- Closes the top of a kiosk's pickup bin, so that a hand inside cannot reach the stock above. x from the cabinet's middle, y inward from its front, z from its underside.
- Bin: outer sides at x = -252 and 76, top edges at z = 171.6, from y = -52 to 168.8; behind y = 12 the left side rises on past the top.
- Packs fall in behind y = 11 and left of x = -147; that area stays open under a shaft, whose 1 mm collar is spot welded on this top in front of the mouth. A baffle in the shaft, lifted by the pickup flap as it opens, shuts the way to a hand.
- M3 screws to the sides: left at y = -40, right at y = -20, both at z = 67 and 143; right also at y = 150, z = 158. The left ones have their heads inside the bin and are driven from the right, through 6.5 holes in the bin's right side; that side also holds the nuts for the right ones.
- Lamp on top at x = 33, y = 47, M3 screws 54 apart along x, shining down.
- Sensor bar below at x = -197, y = 4, screws 82 apart along x, with a 5 mm socket upward.
- Bin floor screws at x = 11, y = 15 and 146, are driven from above.
- Shelf above at z = 193. Yearly need: 500.

A top with two legs, folded from 1.2 mm DC01, slips over the bin's sides and is screwed through them. It can come off again for the lamp or the sensor, which a welded top would not allow.

The mouth is cut exactly where packs fall, from y = 11 back and from x = -147 to the left edge. The left leg therefore exists only in front of it. The right leg is 116 deep at the front, where it takes two screws, and a 26 mm skirt behind, enough for the third.

Threads sit where no nut can be held: self-clinching M3 nuts in the left leg and beside the lamp's 28 x 38 window. The right leg has plain 3.4 holes, and two of 6.5 through which a straight driver reaches the left screws. Two more of 6.5 in the top give access to the bin's right floor screws; the left pair is reached through the mouth. The top lies at z = 174, which leaves 19 for the lamp under the shelf.

The part in CadQuery (millimetres):

```python
"""Bin hood. Closes the bin's top against a hand, but for the mouth under the shaft."""

import cadquery as cq

EDGE_BREAK = 0.2  # blanks too large to tumble are brushed on both faces at the bench; small holes stay square
CLEAR_M3 = 3.4
NUT_M3 = 4.2
DRIVER_HOLE = 6.5  # passes a straight driver's blade
BIN_X = (-252, 76)
BIN_Y = (-52, 170)
BIN_TOP = 174
BIN_T = 1.2
BIN_SCREW_X, BIN_SCREW_Y = (-193, 11), (15, 146)
HOOD_LEG, HOOD_SKIRT = 116, 26
HOOD_SCREW_Y, HOOD_SCREW_Z, HOOD_REAR_SCREW = (-40, -20), (67, 143), (150, 158)  # left and right
CHUTE_X = -147
CHUTE_Y = 10
CHUTE_T = 1
LAMP_AT = (33, 47)
LAMP_EARS = 54
LAMP_WINDOW = (28, 38)
BEAM_X = -197
BEAM_Y = 4
BEAM_EARS = 82
LEAD_HOLE = 6
BIN_IN = BIN_TOP - BIN_T  # underside of the hood


def mid(pair):
    return (pair[0] + pair[1]) / 2


def span(pair):
    return abs(pair[1] - pair[0])


def grid(at, pitch):
    """The corners of a rectangle about a point."""
    return sorted({(at[0] + i * pitch[0] / 2, at[1] + k * pitch[1] / 2) for i in (-1, 1) for k in (-1, 1)})


def block(xs, ys, zs):
    """A box between three pairs of faces."""
    return cq.Workplane("XY", origin=(mid(xs), mid(ys), mid(zs))).box(span(xs), span(ys), span(zs))


LEFT_HOOD_SCREWS = [(HOOD_SCREW_Y[0], z) for z in HOOD_SCREW_Z]
RIGHT_HOOD_SCREWS = [(HOOD_SCREW_Y[1], z) for z in HOOD_SCREW_Z] + [HOOD_REAR_SCREW]
BEAM_SCREWS = grid((BEAM_X, BEAM_Y), (BEAM_EARS, 0))
LAMP_SCREWS = grid(LAMP_AT, (LAMP_EARS, 0))

t = BIN_T
left, right, foot, rear = BIN_X[0] - t, BIN_X[1] + t, BIN_TOP - HOOD_LEG, BIN_Y[1] - t - 0.3
depth = (BIN_Y[0], rear)
behind = (CHUTE_Y + CHUTE_T, rear)


def is_cut_edge(edge):
    """True for the outline of the sheet's faces; false across its thickness and along the bends."""
    at = edge.Center()
    by_bend = at.z > BIN_TOP - 3 * t and not left + 3 * t < at.x < right - 3 * t
    return abs(edge.Length() - t) > 0.001 and not (edge.geomType() == "LINE" and by_bend)


# folded sheet, bent to an inside radius of one thickness
inside = block(BIN_X, depth, (foot, BIN_IN)).edges("|Y and >Z").fillet(t)
hood = block((left, right), depth, (foot, BIN_TOP)).edges("|Y and >Z").fillet(2 * t).cut(inside)

hood = hood.cut(block((left, CHUTE_X), behind, (foot, BIN_TOP)))
hood = hood.cut(block((left, right), behind, (foot, BIN_TOP - HOOD_SKIRT)))

window = (
    cq.Workplane("XY", origin=(LAMP_AT[0], LAMP_AT[1], BIN_IN))
    .rect(*LAMP_WINDOW)
    .extrude(t)
    .edges("|Z")
    .fillet(3)
)
hood = hood.cut(window)

# cut edges are broken on both faces; screw and clinch holes stay square
hood = hood.edges().filter(is_cut_edge).chamfer(EDGE_BREAK)

left_holes = (
    cq.Workplane("YZ", origin=(left, 0, 0))
    .pushPoints(LEFT_HOOD_SCREWS)
    .circle(NUT_M3 / 2)
    .extrude(t)
)
right_holes = (
    cq.Workplane("YZ", origin=(right, 0, 0))
    .pushPoints(RIGHT_HOOD_SCREWS)
    .circle(CLEAR_M3 / 2)
    .pushPoints(LEFT_HOOD_SCREWS)
    .circle(DRIVER_HOLE / 2)
    .extrude(-t)
)
top_holes = (
    cq.Workplane("XY", origin=(0, 0, BIN_IN))
    .pushPoints(LAMP_SCREWS)
    .circle(NUT_M3 / 2)
    .pushPoints(BEAM_SCREWS)
    .circle(CLEAR_M3 / 2)
    .pushPoints([(BEAM_X, BEAM_Y)])
    .circle(LEAD_HOLE / 2)
    .pushPoints([(BIN_SCREW_X[1], y) for y in BIN_SCREW_Y])
    .circle(DRIVER_HOLE / 2)
    .extrude(t)
)
hood = hood.cut(left_holes).cut(right_holes).cut(top_holes)

result = hood
```
